A sliding carriage pushes a link that swings a cover open. The link turns on a stud that stands out of the carriage, and the stud is the part to design.

- Carriage: aluminium, with a 7 mm reamed hole and a 0.5 mm lead-in. A nut's bore crosses it 17 mm below the face.
- Link: 8 mm thick, with an 8 mm plain bush whose 1 mm flange faces the carriage.
- A standard 0.9 mm retaining clip for a 7 mm groove keeps the link on.
- Up to 620 N across the stud, at the link's middle, about 5 mm from the face.
- The link swings through 29° at each opening.
- The space is wet and gets no care. Nothing may work loose.
- Two per machine, 8,000 a year.

Everything here is round, so the stud is turned from bar in one chucking and parted off. That keeps both diameters in line. I choose 303 stainless, which cuts freely and needs no plating in the wet.

The running part is 7.96 mm, for a free fit in the 8 mm bush. The root is 6.96 mm and 12 mm long, which leaves 0.04 mm for retaining compound and ends 5 mm short of the nut's bore. A 45° cone between them sets the depth. A flat step couldn't: it would be 7.96 mm across, and the 0.5 mm lead-in opens the hole to 8 mm at the face, so the step would slip inside and catch on the slope with its edge. The cone narrows from 7.96 mm to 6.96 mm over the first 0.5 mm of the root, and seats on that slope with its whole face, 0.02 mm deeper than the drawing's zero. It also spares the root a square corner. A thread would have weakened the root just where it bends most.

Where the cone ends, 0.5 mm inside the face, 620 N × 5.6 mm is 3.5 N m. On 6.96 mm that makes about 105 MPa, well below yield. The clip's groove begins 9.28 mm out once the cone is seated, so link and flange, 9 mm together, keep 0.28 mm of play. Chamfers at both ends help the stud into the carriage and the bush onto the stud.

CAD program (CadQuery, mm):

```python
"""Link stud. The carriage's face is at z = 0; the root points up, into the carriage, and the link's end down."""

import cadquery as cq

PIN_D = 8
PIN_PLAY = 0.04
CLIP_GROOVE = 7
CLIP_T = 0.9
LINK_T = 8
LINK_GAP = 1.1
STUD_SEAT, STUD_HOLE = 12, 7
BOND_GAP = 0.04  # room for retaining compound


def pin_end(r, grip):
    """The grooved end of a pin whose clip lies at z = -grip."""
    groove, tip = -grip - CLIP_T - 0.05, -grip - CLIP_T - 2.3
    return [(r, -grip), (CLIP_GROOVE / 2, -grip), (CLIP_GROOVE / 2, groove), (r, groove), (r, tip + 0.6), (r - 0.6, tip), (0, tip)]


PIN_R, STUD_R, STUD_GRIP = (PIN_D - PIN_PLAY) / 2, (STUD_HOLE - BOND_GAP) / 2, LINK_T + LINK_GAP + 0.2
# The root starts with a cone of 45 degrees, which seats on the slope of the hole's lead-in
STUD_PROFILE = [(0, STUD_SEAT), (STUD_R - 0.5, STUD_SEAT), (STUD_R, STUD_SEAT - 0.5), (STUD_R, PIN_R - STUD_R), (PIN_R, 0), *pin_end(PIN_R, STUD_GRIP)]

result = cq.Workplane("XZ").polyline(STUD_PROFILE).close().revolve(360, (0, 0, 0), (0, 1, 0))
```
